In a drone's camera mount, the roll motor hangs from an overhead arm. This is the piece between them. Datum: the roll axis, which runs fore and aft; z up, y rearward from this piece's front face, in mm.

The arm ends in a vertical face at y = 0, 40 wide, flat from z = 93 to 126.5 and rounded off above, with M4 threads at x = ±9, z = 101 and 117. The motor housing comes in from the rear. It is 57 across in front, with a 60 mm shoulder that must stop against the rear face. It has to be clamped, yet removable, and keyed by an M3 screw from the side, 7 in front of the shoulder. A beam swings 8 in front of this piece.

Roll torque peaks at 2 N m. The camera hangs well forward, so a hard landing bends the piece fore and aft with 11 N m. Sixty a year; every gram pans.

A removable motor wants a split ring, and the arm wants a flat foot about 100 mm higher. One piece milled from 6061-T6 flat bar, 16 mm thick, gives both.

The ring is 68 mm outside, which leaves 5.5 mm round the 57 mm housing. It is bored before it is slit, so the bore comes out round. An M4 screw through a lug below closes the 2 mm slit. The key's thread comes in from the side, 9 mm behind the front face.

The stem is 38 mm wide and pocketed from the rear, which leaves a 4 mm floor and 3.5 mm side walls. This channel keeps metal at the full depth, where fore-and-aft bending needs it. Its section modulus is about 420 mm³, so 11 N m makes 26 MPa.

The pocket also hides the four M4 heads, which clamp the floor to the arm. No screw head then stands out in front, where the beam swings. The housing's nose does, by 2 mm, which leaves 6 mm to the beam.

The model, in OpenSCAD:

```openscad
// Pan column. From the roll axis in its front face.

$fn = 180;
eps = 0.01;

CLEAR_4 = 4.5;
LEAD_IN = 0.5;
SLIT = 2;
// the housing goes into its ring as far as the shoulder, and a screw keys it
RING_BORE = 57;
SHOULDER_Z = 18;
DRIVE_KEY_Z = 11;
RING_D = 68;
RING_LUG_W = 16;
RING_PINCH = -39.5;
COLUMN_T = 16;
COLUMN_W = 38;
COLUMN_TOP = 127;
COLUMN_FLOOR = 4;
COLUMN_SCREW_X = 9;
COLUMN_SCREW_ZS = [101, 117];

// A rectangle with round corners about (u, v).
module window(u, v, width, height, radius) {
    translate([u, v])
        offset(r = radius)
            square([width - 2 * radius, height - 2 * radius], center = true);
}

// Stands a profile up as (x, z) at y, with its thickness towards -y.
module across_y(y) {
    translate([0, y, 0]) rotate([90, 0, 0]) children();
}

// A slit ring on its stem round a drive's housing, with its pinch screw across the lug below.
// The drive comes in at z = 0; the key screw stands on the +x side. The stem is the child.
module clamp_ring(thickness) {
    difference() {
        linear_extrude(thickness)
            difference() {
                offset(r = -3) offset(delta = 3)
                    union() {
                        circle(d = RING_D);
                        children();
                        window(0, RING_PINCH + 5, RING_LUG_W, 20, 1.5);
                    }
                circle(d = RING_BORE);
                translate([-SLIT / 2, RING_PINCH - 6])
                    square([SLIT, 8 - RING_BORE / 2 - RING_PINCH]);
            }

        translate([0, 0, -eps])
            cylinder(h = LEAD_IN + eps, r1 = RING_BORE / 2 + LEAD_IN + eps, r2 = RING_BORE / 2);

        translate([0, 0, SHOULDER_Z - DRIVE_KEY_Z])
            rotate([0, 90, 0])
                cylinder(h = RING_D / 2 + eps, d = 3);

        translate([0, RING_PINCH, thickness / 2]) {
            rotate([0, 90, 0]) cylinder(h = RING_LUG_W / 2 + eps, d = CLEAR_4);
            rotate([0, -90, 0]) cylinder(h = RING_LUG_W / 2 + eps, d = 4);
        }
    }
}

module column() {
    difference() {
        across_y(COLUMN_T)
            clamp_ring(COLUMN_T)
                window(0, COLUMN_TOP / 2, COLUMN_W, COLUMN_TOP, 4);

        across_y(COLUMN_T + eps)
            linear_extrude(COLUMN_T - COLUMN_FLOOR + eps)
                window(0, 81, COLUMN_W - 7, 84, 4.5);

        for (s = [1, -1], z = COLUMN_SCREW_ZS)
            translate([s * COLUMN_SCREW_X, COLUMN_FLOOR + eps, z])
                rotate([90, 0, 0])
                    cylinder(h = COLUMN_FLOOR + 2 * eps, d = CLEAR_4);
    }
}

column();
```
